Back plate of a 57 kg wall-hung voltage stabiliser; every module hangs on it. Datum: centreline x, height z from the cover's lower edge, depth from the plate's rear face.
- Wall: four M8 anchors, x ±125, z 150 and 950.
- Cooling air, 80 m³/h, enters mostly from behind, at two heat sinks 260 x 120 (z 265, 415) and two coil bores (z 615, 850).
- Cover lips start at x ±182.5, depth 30, and run back and inward at 35°. M3 screws 12.5 along, z 46 to 966 by 230.
- End plates, flanges 316 wide, weld on between z 5 and 1,008.5.
- Coil trays, M6: x ±86; z 510, 720, 745, 955.
- Clamp seats, which carry the coils: discs of 136, spot-welded on at x 0, z 615 and 850. An M10 bolt goes into each from behind.
- Sink posts, 4.2 screws: x ±108; z 214, 316, 364, 466.
- Chokes, M5: x ±118, z 68.
- M4: x ±71, z 71 and 87; x −153 and −107, z 190; standoffs x ±79, z 131 and 195.
- Earth stud, M6: x −40, z 98.
- 1,200 a year, indoors.

This is one flat sheet with many holes, so I punch it on a turret from 2 mm DC01, bend both flanks and powder-coat it once everything is welded on. It needs no press die, only a forming tool in the turret for its pads.

Air has to get behind it. Four embossed pads, 7 high with 45° walls, stand it off the wall and carry the keyholes: an 18 eye below a 9 slot. If the two upper anchors take everything, each bears 280 N on 8 x 2 mm, or 17.5 MPa.

Behind each sink lie 105 slots of 12 x 5, with twelve more low down. Together they open about 12,100 mm², so the air enters at under 2 m/s. A hole of 40 feeds each coil's bore.

The flanks lie against the outside of the cover's lips at the same 35° and stiffen the long edges. Their ten holes are countersunk. The M4, M5 and M6 holes are sized for press-in nuts, standoffs and a stud, as nobody can hold a nut behind a plate on the wall. They are pressed in before the coating. Their threads are masked, and so is a disc of 16 round the earth stud, as paint under its lug would insulate the earth.

The model, in build123d:

```python
"""Chassis. z = 0 is the cover's lower edge, y = 0 the plate's rear face. Depths run toward -y; the pads reach back to y = 7."""

import math
from build123d import *

WIDTH = 365
HEIGHT = 1012
COVER_REAR = 30
LIP_SLANT = 35
LIP_SCREW_AT = 12.5
LIP_SCREW_ZS = [46 + 230 * k for k in range(5)]
CHASSIS_T, FLANK_SHORT, FLANK_HOLE = 2, 5, 4  # its slanted flanks lie behind the cover's lips and end short of their bends
WALL_GAP, WALL_PAD = 7, (32, 56, 12)  # embossed pads: height; width, length and corner of their tops
KEYHOLES = [(x, z) for x in (-125, 125) for z in (140, 940)]
KEYHOLE_EYE, KEYHOLE_SLOT, KEYHOLE_RISE = 18, 9, 20  # for M8 anchors
VENT_L, VENT_W, VENT_PITCH = 12, 5, (16, 10)
BACK_VENTS = [(0, 415, 15, 7), (0, 265, 15, 7), (0, 80, 6, 2)]  # x, z, columns, rows; three quarters of the air come in through the sinks' pins
BORE_VENT_D = 40  # fresh air for each toroid's bore
EARTH_STUD = (-40, 98)
PLATE_T = 1.5
TOP_Z, BOTTOM_Z = HEIGHT - 3.5 - PLATE_T, 5  # undersides of the end plates
FAN_SCREW_D = 5
TOROID_ZS = (615, 850)
TRAY_EARS = [(x, y) for x in (-86, 86) for y in (-105, 105)]
MODULES = [(415, 0), (265, 180)]  # z and turn of the input and the output module
SINK_POSTS = [(x, y) for x in (-108, 108) for y in (-51, 51)]
CHOKES = [(-118, 68), (118, 68)]  # input, output
SENSOR_AT = (-130, 190)
SENSOR_HOLES = 46
CONTROL_Z = 163
CONTROL_HOLES = [(x, y) for x in (-79, 79) for y in (-32, 32)]
BREAKER_Z = 70
BRACKET_UP = 9
BRACKET_SCREWS = [(x, BRACKET_UP + y) for x in (-71, 71) for y in (-8, 8)]
CLEARANCE = {3: 3.4, 4: 4.5, 5: 5.5, 6: 6.6, 10: 11}
SUNK_HEADS = {3: 6.7, FAN_SCREW_D: 7}  # across
CLINCH = {3: (4.2, 6.3, 1.5), 4: (5.4, 7.9, 2), 5: (6.4, 8.7, 2), 6: (8.7, 11, 4)}  # shank, body, height
STANDOFF_D = 7.1
FLIP = Rot(180, 0, 0)


def on_back(x, z, depth=CHASSIS_T, turn=0):
    """A frame parallel to the wall: x to the right, y up, z out of the wall."""
    return Location((x, -depth, z), (90, 0, turn))


def on_lip(side, along, z=0):
    """A frame on the outside of the cover's left (-1) or right (1) lip, so far from its bend: y up, z outward."""
    slant = math.radians(LIP_SLANT)
    origin = (side * (WIDTH / 2 - along * math.sin(slant)), along * math.cos(slant) - COVER_REAR, z)
    return Location(origin, (90, side * (90 + LIP_SLANT), 0))


LIP_SCREWS = [on_lip(side, LIP_SCREW_AT, z) for side in (-1, 1) for z in LIP_SCREW_ZS]


def bent_strip(points, t, radius=None):
    """Section of bent sheet. One face runs through the points and the metal lies to their left."""
    radius = radius or t
    near = [Vector(*p) for p in points]
    ways = [(b - a).normalized() for a, b in zip(near, near[1:])]
    lefts = [Vector(-way.Y, way.X) for way in ways]
    far = [p + (a + b) * (t / (1 + a.dot(b))) for p, a, b in zip(near, lefts[:1] + lefts, lefts + lefts[-1:])]
    with BuildSketch() as section:
        Polygon(*near, *far[::-1], align=None)
        for p, q, a, b in zip(near[1:], far[1:], ways, ways[1:]):
            outer, inner = (p, q) if a.cross(b).Z > 0 else (q, p)
            fillet(section.vertices().sort_by_distance(inner)[0], radius)
            fillet(section.vertices().sort_by_distance(outer)[0], radius + t)
    return section.sketch


TRAY_SCREWS = [(x, z + y) for z in TOROID_ZS for x, y in TRAY_EARS]
POST_SCREWS = [(x, z + y) for z, _ in MODULES for x, y in SINK_POSTS]
FOOT_SCREWS = [(x, BREAKER_Z + y) for x, y in BRACKET_SCREWS]
SENSOR_SCREWS = [(SENSOR_AT[0] + side * SENSOR_HOLES / 2, SENSOR_AT[1]) for side in (-1, 1)]
CONTROL_SCREWS = [(x, CONTROL_Z + y) for x, y in CONTROL_HOLES]
CHASSIS_HOLES = [
    (CLEARANCE[4], POST_SCREWS), (CLINCH[4][0], FOOT_SCREWS + SENSOR_SCREWS), (CLINCH[5][0], CHOKES),
    (CLINCH[6][0], TRAY_SCREWS), (STANDOFF_D, CONTROL_SCREWS), (6, [EARTH_STUD]), (BORE_VENT_D, [(0, z) for z in TOROID_ZS]),
]

edge = (on_lip(1, FLANK_SHORT) * Pos(0, 0, CHASSIS_T)).position
right = [(edge.X, edge.Y), (edge.X + edge.Y * math.tan(math.radians(LIP_SLANT)), 0)]
pad_w, pad_l, pad_r = WALL_PAD
with BuildPart() as chassis:
    with BuildSketch(Plane.XY.offset(BOTTOM_Z + PLATE_T)):
        add(bent_strip(right + [(-x, y) for x, y in right[::-1]], CHASSIS_T))
    extrude(amount=TOP_Z - BOTTOM_Z - PLATE_T)
    # Four pads stand it off the wall
    for depth, mode in ((0, Mode.ADD), (CHASSIS_T, Mode.SUBTRACT)):
        with BuildSketch(*[Plane(on_back(x, z, depth) * FLIP) for x, z in KEYHOLES]):
            RectangleRounded(pad_w + 2 * WALL_GAP, pad_l + 2 * WALL_GAP, pad_r + WALL_GAP)
        extrude(amount=WALL_GAP, taper=45, mode=mode)
    with BuildSketch(Plane.XZ):
        with Locations(*KEYHOLES):
            SlotCenterToCenter(KEYHOLE_RISE, KEYHOLE_SLOT, rotation=90)
            with Locations((0, -KEYHOLE_RISE / 2)):
                Circle(KEYHOLE_EYE / 2)
        for x, z, columns, rows in BACK_VENTS:
            with Locations((x, z)), GridLocations(*VENT_PITCH, columns, rows):
                SlotOverall(VENT_L, VENT_W)
        for d, spots in CHASSIS_HOLES:
            with Locations(*spots):
                Circle(d / 2)
    extrude(amount=WALL_GAP, both=True, mode=Mode.SUBTRACT)
    with Locations(*[place * Pos(0, 0, CHASSIS_T) for place in LIP_SCREWS]):
        CounterSinkHole(FLANK_HOLE / 2, SUNK_HEADS[3] / 2, CHASSIS_T, 90)

result = chassis.part
```
